Design the cover that closes a small servo from below, backs up its glued-in units and holds its cable. Heights are from the cover's outer face, x from the case's middle; all in mm.

The case above ends at 6.3, where it measures 27.7 × 12.8 with 1.05 walls. Four Ø1.4 screws at (±12.2, ±4.75) come from below; their Ø2.4 × 0.8 heads mustn't stand out.

The motor, 12 × 10, is at x 6.21. Its back is at 2.4, its Ø4 rear boss ends at 1.8 and its tags at 1.55. Cans can run 0.3 long. The 9 mm square potentiometer is at x −7, back at 8.9, with pins up to 2.6 from the middle line. Two 0.8 cores pass below it to the motor.

Five 0.8 cores, side by side, leave at the −x end, centred at 7.4, through a 4.2 wide notch in the case that is open downward and ends at 7.72. Tugs on the cable must not reach the solder joints. Dry, dusty use; 100,000 a year.

A shallow ABS tray does all this in one moulding that opens straight. Floor and walls are 1.05 mm.

Cable grip comes first. A tongue 4.1 mm wide rises into the notch to 7.08 mm. That leaves 0.64 mm for 0.8 mm cores, so closing the case squeezes them by a fifth.

Two rests reach up to 8.8 mm, 0.1 mm short of the potentiometer. They stand at its sides, which leaves the middle free for pins and cores. Under the motor a low ring ends at 1.45 mm: 0.35 mm of room, enough for a long can, yet a stop if the glue lets go.

The corners are relieved by 0.85 mm, so the 0.8 mm heads stay inside the outer face. The floor is raised over them to keep its 1.05 mm. Two side lips, 0.8 mm high with a lead-in, locate the cover in the case.

The part in CadQuery (millimetres):

```python
"""Bottom cover."""

import math
import cadquery as cq

CASE_L = 27.9
CASE_W = 13.0
CORNER_R = 0.9
LOWER_SEAM = 6.3
UPPER_SEAM = 18.9
WALL, DRAFT, FIT, INSIDE_R, RUN_IN = 1.05, 0.5, 0.05, 0.3, 0.2  # RUN_IN: how far a rib or post runs into its wall
EDGE_R = 0.2
RELIEF_X, RELIEF_Y, RELIEF_H, RELIEF_R, RELIEF_DRAFT = 10.6, 3.0, 0.85, 1.2, 15
SCREW_X = 12.2
SCREW_Y = 4.75
SCREW_CLEAR = 1.5
POST_D = 3.5
DECK_UNDER = 17.4
END_PLAY = 0.1
LIP_T = 1.05
LIP_IN = 5.2
LIP_OUT = 10.2
COVER_LIP_H = 0.8
LEAD_IN, FINE_LEAD_IN = 0.3, 0.15  # the fine one where the wall has no room for more
RIB_T = 1.05
POT_REST_W = 1.9
POT_TOP = 13.4
MOTOR_SPARE = 0.35
EXIT_Z, WIRE_D = 7.4, 0.8
EXIT_W, EXIT_H = 5 * WIRE_D + 4 * FIT, 0.8 * WIRE_D  # the slot squeezes the ribbon by a fifth
# Stage: module, pressure angle, pinion, wheel
# Gear: teeth, shift, addendum, thinning; all but the teeth in modules
STAGES = [
    (0.2, 20, (9, 0.6, 0.95, -0.1), (51, -0.35, 1.25, 0.2)),
    (0.3, 25, (9, 0.5, 1.05, -0.3), (34, -0.55, 1.0, 0.35)),
    (0.3, 25, (9, 0.35, 1.0, -0.1), (34, -0.4, 1.05, 0.15)),
    (0.4, 25, (10, 0.45, 0.85, 0.1), (25, -0.15, 1.2, -0.1)),
]
CENTRE_PLAY = 0.02
CENTRES = [
    module * ((pinion[0] + wheel[0]) / 2 + pinion[1] + wheel[1]) + CENTRE_PLAY
    for module, _, pinion, wheel in STAGES
]
OUTPUT_X = -7.0
MIDDLE_X = OUTPUT_X + CENTRES[3]
MOTOR_X = MIDDLE_X + CENTRES[0]
MOTOR_D = 12.0
MOTOR_L = 15.0
MOTOR_BOSS_D = 4.0
MOTOR_BOSS_H = 0.6
MOTOR_SHAFT_D = 1.0
POT_H = 4.5
MOTOR_BACK = DECK_UNDER - MOTOR_L
POT_UNDER = POT_TOP - POT_H
SCREW_SPOTS = [(sx * SCREW_X, sy * SCREW_Y) for sx in (-1, 1) for sy in (-1, 1)]


def up_from(z, x=0):
    return cq.Workplane(cq.Plane(origin=(x, 0, z), xDir=(1, 0, 0), normal=(0, 0, 1)))


def down_from(z, x=0):
    return cq.Workplane(cq.Plane(origin=(x, 0, z), xDir=(1, 0, 0), normal=(0, 0, -1)))


def lean(height):
    """How far a drafted wall moves over this height."""
    return height * math.tan(math.radians(DRAFT))


def case_outline(plane, inset=0.0):
    r = max(CORNER_R - inset, INSIDE_R)
    return plane.rect(CASE_L - 2 * (inset + r), CASE_W - 2 * (inset + r)).offset2D(r)


def corner_squares(plane, x, y, size, r):
    """Four rounded squares, centred on (+-x, +-y)."""
    return plane.rarray(2 * x, 2 * y, 2, 2).rect(size - 2 * r, size - 2 * r).offset2D(r)


def motor_room(inset, mouth, floor):
    """Drafted inside of the cover with a rounded floor, between posts that cradle the motor's can."""
    depth = mouth - floor
    room = (
        down_from(mouth)
        .rect(CASE_L - 2 * inset, CASE_W - 2 * inset)
        .extrude(depth, taper=DRAFT)
    )
    # The four screw posts, each run out into its two walls
    posts = corner_squares(
        down_from(mouth), SCREW_X + POST_D / 2, SCREW_Y + POST_D / 2, 2 * POST_D, POST_D / 2
    ).extrude(depth, taper=-DRAFT)
    can = (
        down_from(mouth, MOTOR_X)
        .circle(MOTOR_D / 2 + FIT + lean(DECK_UNDER - LOWER_SEAM))
        .extrude(depth, taper=DRAFT)
    )
    return room.cut(posts.cut(can)).faces("<Z").edges().fillet(INSIDE_R)


inset = lean(UPPER_SEAM - LOWER_SEAM)
inner_y, seat_h = CASE_W / 2 - inset - WALL, MOTOR_BACK - MOTOR_BOSS_H - MOTOR_SPARE - WALL
cover = (
    case_outline(down_from(LOWER_SEAM), inset)
    .extrude(LOWER_SEAM, taper=DRAFT)
    .faces("<Z")
    .edges()
    .fillet(EDGE_R)
    .cut(motor_room(inset + WALL, LOWER_SEAM, WALL))
)

# Corner reliefs for the screw heads, with the floor raised over them
raised_floor = corner_squares(
    up_from(WALL), RELIEF_X + POST_D, RELIEF_Y + POST_D, 2 * (POST_D + WALL + RUN_IN), RELIEF_R + WALL
).extrude(RELIEF_H)
raised_floor = raised_floor.intersect(case_outline(up_from(WALL), inset + WALL / 2).extrude(RELIEF_H))
reliefs = corner_squares(
    down_from(RELIEF_H), RELIEF_X + POST_D, RELIEF_Y + POST_D, 2 * POST_D, RELIEF_R
).extrude(RELIEF_H, taper=-RELIEF_DRAFT)
screw_holes = up_from(0).pushPoints(SCREW_SPOTS).circle(SCREW_CLEAR / 2).extrude(LOWER_SEAM)
cover = cover.union(raised_floor).cut(reliefs).cut(screw_holes)

# Lips that locate it in the middle case
lip_roots = (
    up_from(WALL, OUTPUT_X)
    .pushPoints([(0, s * (inner_y + FIT - LIP_T / 2)) for s in (-1, 1)])
    .rect(LIP_OUT - LIP_IN, LIP_T + RUN_IN + 2 * FIT)
    .extrude(LOWER_SEAM - WALL, taper=DRAFT)
)
lips = (
    up_from(LOWER_SEAM, OUTPUT_X)
    .pushPoints([(0, s * (inner_y - LIP_T / 2)) for s in (-1, 1)])
    .rect(LIP_OUT - LIP_IN - 4 * FIT, LIP_T)
    .extrude(COVER_LIP_H)
    .faces(">Z")
    .edges()
    .chamfer(LEAD_IN)
)
cover = cover.union(lip_roots).union(lips)

# Tongue that grips the ribbon
tongue = (
    up_from(LOWER_SEAM, inset - CASE_L / 2 + WALL / 2)
    .rect(WALL, EXIT_W - 2 * FIT)
    .extrude(EXIT_Z - EXIT_H / 2 - LOWER_SEAM)
    .faces(">Z")
    .edges("|Y")
    .fillet(EDGE_R)
)
cover = cover.union(tongue)

# Rests that back the potentiometer at both sides and leave the middle to the cores; backstop under the motor
rests = (
    up_from(WALL, OUTPUT_X)
    .pushPoints([(0, s * (inner_y - LEAD_IN - POT_REST_W / 2)) for s in (-1, 1)])
    .rect(RIB_T + 2 * lean(POT_UNDER), POT_REST_W)
    .extrude(POT_UNDER - END_PLAY - WALL, taper=DRAFT)
    .faces(">Z")
    .edges()
    .chamfer(FINE_LEAD_IN)
)
backstop = up_from(WALL, MOTOR_X).circle(MOTOR_BOSS_D / 2).circle(MOTOR_SHAFT_D).extrude(seat_h)
cover = cover.union(rests).union(backstop)

result = cover
```
